Inside a sealed tube, a power board must be held and its transistors cooled: up to 12 W, into the tube's wall.

Datum is the motor's end plate, forward positive. The tube's bore is 45 mm up to 18 mm; from there to 39.5 mm a cap narrows it to 37 mm. The board, 38 × 32 mm, lies 8.6 mm below the axis from 1 to 39 mm, with 2.2 mm holes at ±16 along and ±12.5 mm across its centre. Beneath it, transistor cans 0.7 mm high bear on an insulating pad of 22 × 24 × 1 mm, centred 2.5 mm rearward of the board's centre, to be squeezed to 0.8 mm. Taller parts at both ends need 3.5 mm of depth, over a width of 16 mm at the rear and 19 mm at the front. Live copper keeps 1.5 mm from metal.

The end plate has an M3 thread 15.2 mm below the axis and a 2 mm dowel, 4 mm proud, 7 mm to the right, seen from the front, and 14 mm below. Technicians reach in from the front only. 350 a year.

Heat needs a short way from a flat board to a round wall. A block of 6061-T6, round below and flat on top, gives it: turned to 44.9 mm for the first 17.5 mm, where it is pasted against the bore, and to 36.4 mm beyond, to enter the cap. About 860 mm² face the tube, so 12 W cost less than a degree across a thin film of paste.

The top is milled flat 8.6 mm below the axis. A pocket 1.5 mm deep takes the pad: 0.7 mm of can and 0.8 mm of squeezed pad fill it exactly, and live copper keeps its distance. Two deeper pockets, 3.5 mm, clear the tall parts at the ends. Four lands remain at the corners, tapped M2 under the board's holes.

One long M3 screw runs through the block from the front, its head in an open slot 7 mm wide and 4 mm deep. A hole for the dowel stops the block from turning, so a single screw frees it.

The part in FreeCAD (millimetres):

```python
"""Board carrier. The transistors' heat sink, pasted against the bore. With the cap off, one screw frees it with its board. z = 0 meets the end plate; Z points forward and Y up."""

import math
import FreeCAD as App
import Part
from FreeCAD import Vector

LOOSE = 0.1
LEAD_IN = 0.5
DRILL_POINT = 118
TUBE_D, TUBE_L = 51, 146.5
SEAL_BORE = 45
FRONT_PLATE_Z = 105
FRONT_PLATE_L = 7
TRAY_SCREW, TRAY_SCREW_AT, TRAY_SLOT = (3, 40), (0, -15.2), (7, 4)
TRAY_DOWEL, TRAY_DOWEL_AT = (2, 8), (7, -14)
TRAY_NOSE_D, TRAY_FLOOR, POCKET_CORNER = 36.4, -8.6, 3.5
CREEPAGE = 1.5  # from the board's live copper to metal, under varnish
BOARD_Z = 132
BOARD_L = 38
BOARD_W = 32
BOARD_HOLES = [(u, v) for u in (-16, 16) for v in (-12.5, 12.5)]  # along, across
TRAY_POCKETS = [(-24, 24, 20.4, CREEPAGE), (-13.7, 13.7, 50, CREEPAGE), (-24, -13.4, 17, 3.5), (8.5, 24, 20, 3.5)]
STANDOFF = (2, 4, 14, 5)
CAP_SPIGOT = 16.5
PLATE_D = SEAL_BORE - LOOSE
TRAY_Z = FRONT_PLATE_Z + FRONT_PLATE_L
TRAY_STEP = TUBE_L - CAP_SPIGOT - LEAD_IN - TRAY_Z
TRAY_L = BOARD_Z + BOARD_L / 2 - TRAY_Z
TRAY_GRIP = TRAY_L - TRAY_SLOT[1]
CLEARANCE = {2: 2.2, 2.5: 2.7, 3: 3.4, 4: 4.5}


def half_section(*corners):
    """The face of a turned shape, from corners (diameter, z)."""
    points = [Vector(d / 2, 0, z) for d, z in corners]
    return Part.Face(Part.makePolygon(points + points[:1]))


def turned(section):
    """The solid of a half section, turned about Z."""
    return section.revolve(Vector(0, 0, 0), Vector(0, 0, 1), 360)


def drilled(d, depth):
    """The section of a hole from z = 0 up, with the drill's point beyond its depth."""
    return half_section((0, 0), (d, 0), (d, depth), (0, depth + d / 2 / math.tan(math.radians(DRILL_POINT / 2))))


def tray_section():
    seat = PLATE_D
    return half_section((0, 0), (seat - 2 * LEAD_IN, 0), (seat, LEAD_IN), (seat, TRAY_STEP), (TRAY_NOSE_D, TRAY_STEP), (TRAY_NOSE_D, TRAY_L - LEAD_IN),
                        (TRAY_NOSE_D - 2 * LEAD_IN, TRAY_L), (0, TRAY_L))


def pocket(start, end, width, depth):
    """A pocket down from the tray's floor, with its upright corners rounded."""
    box = Part.makeBox(width, depth, end - start, Vector(-width / 2, TRAY_FLOOR - depth, board_z + start))
    return box.makeFillet(POCKET_CORNER, [e for e in box.Edges if e.BoundBox.YLength > depth / 2])


board_z = BOARD_Z - TRAY_Z
tray = turned(tray_section())
tray = tray.common(Part.makeBox(TUBE_D, TUBE_D, TRAY_L + 2, Vector(-TUBE_D / 2, TRAY_FLOOR - TUBE_D, -1)))
for start, end, width, depth in TRAY_POCKETS:
    tray = tray.cut(pocket(start, end, width, depth))
for u, v in BOARD_HOLES:
    tray = tray.cut(Part.makeCylinder(STANDOFF[0] / 2, BOARD_W, Vector(v, TRAY_FLOOR - BOARD_W / 2, board_z + u), Vector(0, 1, 0)))
tray = tray.cut(Part.makeCylinder(CLEARANCE[TRAY_SCREW[0]] / 2, TRAY_L, Vector(*TRAY_SCREW_AT, 0)))
tray = tray.cut(Part.makeBox(TRAY_SLOT[0], TUBE_D, TRAY_SLOT[1], Vector(-TRAY_SLOT[0] / 2, -TUBE_D / 2, TRAY_GRIP)))
dowel_hole = turned(drilled(TRAY_DOWEL[0] + LOOSE, TRAY_DOWEL[1] / 2 + 1))
tray = tray.cut(dowel_hole.translated(Vector(*TRAY_DOWEL_AT, 0)))

result = tray.removeSplitter()
Part.show(result)
```
